The right ankle of a walking exoskeleton bends between a shank tube and a spring housing on the foot. This part joins the two. Datum: centre of the ankle pin; x forward, y up, z outward.

- Pin along z, 19.975 mm over its coat; it must turn with this part.
- Bush flanges of the foot's fork: faces at z = ±8.5. The fork's cheeks stand outside z = ±10 and reach up to y = 20; the socket must pass over them.
- Shank tube: 25 mm outside, axis through the datum, leaning 4.6° outward going up. Lower end 30 mm up; 5 mm sideways cross hole 52.5 mm up.
- Spring shuttle, sliding along x: centre at x = 4, y = −44 when level. Its window is 21.1 mm along x and 17.3 mm wide, with its upper rim 15.4 mm above that centre.
- Shank leans from 10° back to 15° forward.
- Load: 142 N m about the pin.
- Dry, indoors; 100 a year.

At 44 mm from the pin, 142 N m push 3.2 kN on the shuttle. That calls for 7075-T6, milled from both sides, with the leaning socket cut on an angle plate.

The body is 16.9 mm thick, which leaves 0.1 mm between the bush flanges. A round 21 mm nose rolls in the window with 0.1 mm of play. Above it the tail narrows to 12.8 mm, 7.4 mm behind the nose's centre and 5.4 mm ahead, because the shank leans further forward than back and the front must clear the rim. This neck is the weakest section: 3.2 kN at 17.5 mm give about 120 MPa.

The cross bore is 19.92 mm, so it grips the pin by 0.055 mm. The socket is 32 mm outside and 45 mm deep, bored 25.1 mm to leave a glue gap. A 5 mm pin crosses it sideways at mid-depth, where walking doesn't stretch the wall.

The part in CadQuery (millimetres):

```python
"""Right ankle rocker."""

import math
import cadquery as cq

SHANK_TILT = 4.6
LEAD_IN = 1
INNER_TUBE = (25, 3.5)
ROCKER_NECK = 30
ROCKER_T = 16.9
ROCKER_R = 18
SOCKET_D = 32
SOCKET_L = 45
SOCKET_FOOT = 22
ROCKER_SEAT = 19.92
NOSE_X = 4
TAIL = 44
NOSE_D = 21
ROCKER_TAIL = [(-14, -8), (-3.4, -26.5), (-3.4, -TAIL), (9.4, -TAIL), (9.4, -25.5), (16, -4)]

tilt = math.radians(SHANK_TILT)
ALONG_SHANK = cq.Plane(origin=(0, 0, 0), xDir=(1, 0, 0), normal=(0, math.cos(tilt), math.sin(tilt)))
ACROSS_SHANK = cq.Plane(origin=(0, 0, 0), xDir=(1, 0, 0), normal=(0, -math.sin(tilt), math.cos(tilt)))


def make_right_ankle_rocker():
    half, top = SOCKET_D / 2 + 0.5, ROCKER_NECK + SOCKET_L

    # Flat rocker: disc, neck, tail and nose
    neck = cq.Workplane("XY").center(0, ROCKER_NECK / 2).rect(2 * half, ROCKER_NECK).extrude(ROCKER_T / 2, both=True)
    tail = cq.Workplane("XY").polyline(ROCKER_TAIL).close().extrude(ROCKER_T / 2, both=True)
    nose = (
        cq.Workplane("XY")
        .center(NOSE_X, -TAIL)
        .circle(NOSE_D / 2)
        .extrude(ROCKER_T / 2, both=True)
        .intersect(cq.Workplane("XY").center(0, -(TAIL + 4) / 2).rect(2 * NOSE_D, TAIL + 4).extrude(ROCKER_T, both=True))
    )
    body = (
        cq.Workplane("XY")
        .circle(ROCKER_R)
        .extrude(ROCKER_T / 2, both=True)
        .union(neck)
        .union(tail)
        .union(nose)
        .edges("|Z")
        .filter(lambda e: 1 - TAIL <= e.Center().y <= -1 or 1 <= e.Center().y <= ROCKER_R)
        .fillet(4.1)
    )

    # Round socket along the tilted shank
    foot = cq.Workplane(ALONG_SHANK).workplane(offset=SOCKET_FOOT)
    body = body.cut(foot.rect(60, 60).extrude(top - SOCKET_FOOT))
    body = body.union(foot.circle(SOCKET_D / 2).extrude(top - SOCKET_FOOT))

    # Flats beside the neck
    for way in (-1, 1):
        body = body.cut(
            cq.Workplane("XY")
            .workplane(offset=way * ROCKER_T / 2)
            .center(0, (SOCKET_FOOT + 3) / 2)
            .rect(40, SOCKET_FOOT + 3)
            .extrude(way * (20 - ROCKER_T / 2))
        )

    # Tube bore and rocker seat, each with a lead-in
    bore = INNER_TUBE[0] + 0.1
    body = body.copyWorkplane(cq.Workplane(ALONG_SHANK).workplane(offset=top)).cskHole(
        bore, bore + 2 * LEAD_IN, 90, depth=SOCKET_L
    )
    body = body.copyWorkplane(cq.Workplane("XY", origin=(0, 0, ROCKER_T / 2))).cskHole(
        ROCKER_SEAT, ROCKER_SEAT + 2 * 0.4, 90
    )

    # Cross hole through the socket
    return body.cut(
        cq.Workplane(ACROSS_SHANK).center(0, top - SOCKET_L / 2).circle(5 / 2).extrude(half, both=True)
    )


result = make_right_ankle_rocker()
```
